- Job: the foot of a pillar that carries a load-handling arm. Datum: the foot's centre, on its upper face.
- A pipe, 219 mm outside and 4 mm wall, is welded upright on the centre. Its foot must also be welded from inside, and a disc further up is welded from below.
- Four upright gussets, 12 mm thick, run out along the diagonals to 337 mm from the centre.
- Four M20 floor anchors stand in a 540 mm square.
- Load: 6.5 kNm overturning, from any side.
- Floors are uneven; the pillar must be set plumb.
- Room: 700 mm square. Indoors, oil mist.
- 40 a year.

This piece spreads 6.5 kNm over four anchors and lets the pillar be levelled. One flat plate does it: S235, which welds well, laser-cut 620 mm square and 20 mm thick.

If one diagonal pair of anchors takes the whole moment, each sees 6.5 / 0.764 = 8.5 kN. An anchor lies 44 mm beyond its gusset's end, where the plate is 202 mm wide across the diagonal. That gives 8,500 × 44 / 13,500 = 28 MPa; a 10 mm plate would see four times as much.

The 196 mm centre hole leaves the 211 mm pipe bore a 7.5 mm ledge for the inside weld, and lets the torch up to the disc.

Eight M20 threads take levelling screws, two beside each anchor and 51 mm from it, so that tightening an anchor hardly bends the plate. They are drilled and tapped in a jig after cutting. The anchor holes are 22 mm.

The model, in FreeCAD:

```python
"""Base plate. z = 0 is its underside; the brief's datum, on its upper face, is at z = 20."""

import FreeCAD as App
import Part
from FreeCAD import Vector

BASE = 620
BASE_T = 20
BASE_HOLE = 196  # the pipe's foot is welded from inside too
ANCHOR_SQUARE, ANCHOR_HOLE = 540, 22  # four M20 floor anchors
LEVELLERS = [(sx * a, sy * b) for a, b in ((280, 220), (220, 280)) for sx in (1, -1) for sy in (1, -1)]


def square(side):
    return [(x, y) for x in (-side / 2, side / 2) for y in (-side / 2, side / 2)]


def block(xs, ys, zs, radius=0):
    box = Part.makeBox(xs[1] - xs[0], ys[1] - ys[0], zs[1] - zs[0], Vector(xs[0], ys[0], zs[0]))
    if radius:
        upright = [e for e in box.Edges if e.BoundBox.ZLength > (zs[1] - zs[0]) / 2]
        box = box.makeFillet(radius, upright)
    return box


def both(size):
    return -size / 2, size / 2


def holes(points, d, depth):
    return [Part.makeCylinder(d / 2, depth, Vector(x, y, BASE_T - depth)) for x, y in points]


plate = block(both(BASE), both(BASE), (0, BASE_T), 6)
cutters = holes([(0, 0)], BASE_HOLE, BASE_T)
cutters += holes(square(ANCHOR_SQUARE), ANCHOR_HOLE, BASE_T)
cutters += holes(LEVELLERS, 20, BASE_T)

result = plate.cut(cutters)
Part.show(result)
```
